The steering gears of a robotic mower run in a hollow beam, and this cover closes it against rain and hosing, 10,000 a year. From the middle of the beam's top face, which is 489 mm long and 57 mm wide with round ends, twelve M4 threads lie at x ±50, ±120 and ±190, y ±32.5; a 2 mm foam tape runs round the 2.5 mm rim; 17 mm necks turn 90 degrees each way at x ±216 and rise 13.5 mm, each with a 17 × 25 × 4 mm lip seal; and turning magnets at x ±171 rise 4.5 mm, above 48 mm gears that rise 1.5 mm. An angle sensor must sit outside, within 4 mm above each magnet, on two 2.2 mm screws at y ±13, and a motor lead leaves through a 12 mm grommet at x ±55.

The sensors have to read their magnets through this cover, which rules out steel. Glass-filled nylon is stiff enough to press on the tape between screws up to 100 mm apart along its sides, and one moulding forms all the seats.

The roof is 2.5 mm thick and 8 mm above the beam. That leaves 1 mm over the magnets and puts the sensors 3.5 mm from them.

The sensors' four screw holes end 4.5 mm below the roof's top, which leaves 1 mm of boss to close them. If they ran right through the roof and its bosses, 5.5 mm deep, only the screws' threads would keep a hose's water out of the beam. The screws are flat-ended ones for plastics, 5 mm long: 3.5 mm of that enters the cover, below the sensor's 1.5 mm flange. A pointed tapping screw would lose nearly 2 mm of this to its point, and could strip its hole. The bosses can't grow downward for a longer screw, as they end 1 mm above the gears.

Twelve ears, 4 mm thick, rest directly on the beam. They stop the cover when the tape is squeezed from 2 to 1.35 mm, however hard the screws are driven. Their holes are 4.8 mm, so each M4 screw tolerates 0.4 mm of moulding error either way over a 380 mm pattern.

At each neck a raised collar holds the lip seal, above a 19 mm hole that the neck never touches. The sides slope by 16 degrees, so water runs off and the part leaves its tool.

CAD program (FreeCAD, mm):

```python
"""Beam cover, in its place on the beam: the middle of the beam's top face is at x = 0, y = 0, z = 250."""

import math
import FreeCAD as App
import Part
from FreeCAD import Vector


def both(points):
    """Each point and its mirror image across the middle."""
    return [(s * p[0], *p[1:]) for p in points for s in (1, -1)]


KING_X = 216  # the turning necks
THIN = 2.5
DRAFT = 1
BEAM_RIM = 250
BEAM_R = 28.5
COVER_TOP = 258
COVER_EAR = 4
BEAM_TAPE = 1.35  # the foam is squeezed by a third
GEAR_MODULE = 1.5
GEAR_TEETH = 30
PINION_X = KING_X - GEAR_MODULE * GEAR_TEETH
KING_NECK = 17
NECK_SEAL = (25, 4)
COVER_SCREWS, COVER_HOLE = [(x, y) for x in (50, 120, 190) for y in (32.5, -32.5)], 4.8  # ISO 273 coarse
SENSOR_SCREWS, COVER_PLUG_X = [(PINION_X, 13), (PINION_X, -13)], 55
GROMMET_HOLE = 12


def pin(d, at, z0, z1, draft=0):
    """A cylinder, or a cone that has the diameter d at z0 and narrows toward z1."""
    high = abs(z1 - z0)
    base, way = Vector(*at, z0), Vector(0, 0, math.copysign(1, z1 - z0))
    if draft:
        tip = d / 2 - high * math.tan(math.radians(draft))
        return Part.makeCone(d / 2, tip, high, base, way)
    return Part.makeCylinder(d / 2, high, base, way)


def pins(d, places, z0, z1, draft=0):
    return [pin(d, at, z0, z1, draft) for at in places]


def eye(d, at, base, z, spread=2):
    """Outline of a lug at height z: round about at, and widening to the height base."""
    way, lean = math.copysign(1, base - at[1]), math.radians(spread)
    dx, dy = d / 2 * math.cos(lean), -way * d / 2 * math.sin(lean)
    foot = dx + abs(base - at[1] - dy) * math.tan(lean)
    left = Vector(at[0] - dx, at[1] + dy, z)
    right = Vector(at[0] + dx, at[1] + dy, z)
    arc = Part.Arc(left, Vector(at[0], at[1] - way * d / 2, z), right).toShape()
    sides = Part.makePolygon([right, Vector(at[0] + foot, base, z), Vector(at[0] - foot, base, z), left])
    return Part.Wire([arc] + sides.Edges)


def stadium(half, r, z):
    """Outline of a slot at height z."""
    a, b = Vector(-half, -r, z), Vector(half, -r, z)
    c, d = Vector(half, r, z), Vector(-half, r, z)
    return Part.Wire([
        Part.LineSegment(a, b).toShape(),
        Part.Arc(b, Vector(half + r, 0, z), c).toShape(),
        Part.LineSegment(c, d).toShape(),
        Part.Arc(d, Vector(-half - r, 0, z), a).toShape(),
    ])


def stadium_prism(half, r, z0, z1, draft=0):
    """A slot-shaped block that narrows from z0 to z1 by the draft."""
    if not draft:
        return Part.Face(stadium(half, r, z0)).extrude(Vector(0, 0, z1 - z0))
    inset = (z1 - z0) * math.tan(math.radians(draft))
    return Part.makeLoft([stadium(half, r, z0), stadium(half, r - inset, z1)], True, True)


def beam_ears(z0, z1):
    inset = (z1 - z0) * math.tan(math.radians(2))
    ears = []
    for x, y in both(COVER_SCREWS):
        low = eye(10, (x, y), math.copysign(BEAM_R - 1.5, y), z0, 20)
        high = eye(10 - 2 * inset, (x, y), math.copysign(BEAM_R - 1.5 + inset, y), z1, 20)
        ears.append(Part.makeLoft([low, high], True, True))
    return ears


def make_beam_cover():
    necks = both([(KING_X, 0)])
    cover = stadium_prism(KING_X, BEAM_R, BEAM_RIM + BEAM_TAPE, COVER_TOP, 16)
    cover = cover.fuse(beam_ears(BEAM_RIM, BEAM_RIM + COVER_EAR))  # they stop the cover on the beam
    cover = cover.cut(stadium_prism(KING_X, BEAM_R + 0.3, BEAM_RIM, BEAM_RIM + BEAM_TAPE))
    cover = cover.cut(stadium_prism(KING_X, BEAM_R - THIN, BEAM_RIM + BEAM_TAPE, COVER_TOP - THIN, 16))
    cover = cover.fuse(pins(5, both(SENSOR_SCREWS), COVER_TOP - THIN, COVER_TOP - 5.5, DRAFT)).removeSplitter()
    cover = cover.cut(pins(1.7, both(SENSOR_SCREWS), COVER_TOP - 4.5, COVER_TOP))  # blind, to keep water out: for flat-ended screws 5 long
    cover = cover.cut(pins(COVER_HOLE, both(COVER_SCREWS), BEAM_RIM, COVER_TOP) + pins(GROMMET_HOLE, both([(COVER_PLUG_X, 0)]), BEAM_RIM, COVER_TOP))
    cover = cover.fuse(pins(NECK_SEAL[0] + 5, necks, COVER_TOP, COVER_TOP + NECK_SEAL[1], 2)).removeSplitter()
    cover = cover.cut(pins(NECK_SEAL[0], necks, COVER_TOP, COVER_TOP + NECK_SEAL[1]) + pins(KING_NECK + 2, necks, BEAM_RIM, COVER_TOP))
    return cover.removeSplitter()


result = make_beam_cover()
Part.show(result)
```
